- Lies between a hydrophone line and the plastic skin of an underwater vehicle, so that skin noise doesn't reach the hydrophones.
- Datum: the point where the skin is fixed to the frame; distances run aft from it.
- The hydrophone line is 54 mm wide with round ends, and reaches from 115 to 3,175 mm. It stands 2 mm off the skin. It is locked at the nearest fastener, and has room to shrink 18 mm toward it on the others.
- Eight fasteners from the frame pass through at 190 mm and every 420 mm after that. Their heads are up to 13 mm across.
- A cable plug 22 mm across passes through, and slides between 138 and 156 mm as the line is fitted.
- The skin moves on the frame by 0.7% of the distance toward the datum at depth, and by 0.3% away from it in the sun. It ends at 3,208 mm.
- Sea water to 600 bar, and sunlight.
- 40 a year.

A soft sheet that fills the 2 mm gap is all that fits. Chloroprene rubber stands sea water and sunlight, and a knife plotter cuts it to any outline, so forty strips a year need no die. A laser won't do: it burns chloroprene to hydrogen chloride, which harms lungs and machine.

The strip is 3,089 × 60 mm with round ends. As laid, it shows 3 mm round the hydrophone line, so the hard edge has rubber under it even if the strip is laid slightly off. At the far end it shows 26 mm.

That end needs more because of what happens at depth. The strip draws in 22 mm with the skin there, and the line shrinks 18 mm at most, so with only 3 mm to spare, 1 to 19 mm of the line's end would lie over bare skin. The further 23 mm keep at least 3 mm of rubber showing even if the line doesn't shrink at all, and the strip still stops 7 mm short of the skin's end.

The openings matter most. The strip rides with the skin while the fasteners stay with the frame. Each opening is 15 mm wide, to pass a 13 mm head, and its length grows with the distance from the datum: 18 mm at the nearest fastener and 47 mm at the farthest, where the skin moves 22 mm one way and 9 mm the other. Round holes would drag the rubber into folds. The plug gets a slot of 45 × 24 mm.

The part in build123d (millimetres):

```python
"""Isolator. The origin is on the strip's inner face, under the middle of the hydrophone line, 1,645 mm aft of the datum, and x runs forward. Stations run forward too; the datum is station 4270."""

from functools import cache
from math import ceil, floor
from build123d import *

SKIN_ANCHOR, SHRINKS, GROWS = 4270, 0.007, 0.003  # each panel is fast at this station and slides elsewhere, by these shares of its size at 600 bar and in the sun
STRIP_X = (1095, 4155)
STRIP_H = 54
ISOLATOR_T = 2
ISOLATOR_SPARE = 23  # extra length at the aft end, which the skin draws forward at depth
STRIP_MID = sum(STRIP_X) / 2
STRIP_CABLE_X, STRIP_SLIDE = 4132, 18  # the hydrophone line goes on over shoulder screws and slides forward
SHOULDER_HEAD = (13, 5.5)
*STRIP_STUDS, STRIP_LOCK = [1140 + 420 * k for k in range(8)]
LEAD_HOLE = 24


def sliding(x, y, wide, long=0, r=None):
    """Opening in skin and isolator for what stands on the frame at x, as (station, y, length, width, corner radius)."""
    aft, fore = sorted(x + share * (SKIN_ANCHOR - x) for share in (-SHRINKS, GROWS))
    return (floor(aft) + ceil(fore)) / 2, y, ceil(fore) - floor(aft) + (long or wide), wide, r or wide / 2


def flank_openings():
    return [sliding(x, 0, SHOULDER_HEAD[0] + 2) for x in (*STRIP_STUDS, STRIP_LOCK)] + [sliding(STRIP_CABLE_X - STRIP_SLIDE / 2, 0, LEAD_HOLE, LEAD_HOLE + STRIP_SLIDE)]


@cache
def make_isolator():
    with BuildPart() as isolator:
        with BuildSketch():
            with Locations((-ISOLATOR_SPARE / 2, 0)):
                SlotOverall(STRIP_X[1] - STRIP_X[0] + 6 + ISOLATOR_SPARE, STRIP_H + 6)
            for x, _, long, wide, _ in flank_openings():
                with Locations((x - STRIP_MID, 0)):
                    SlotOverall(long, wide, mode=Mode.SUBTRACT)
        extrude(amount=ISOLATOR_T)
    return isolator.part


result = make_isolator()
```
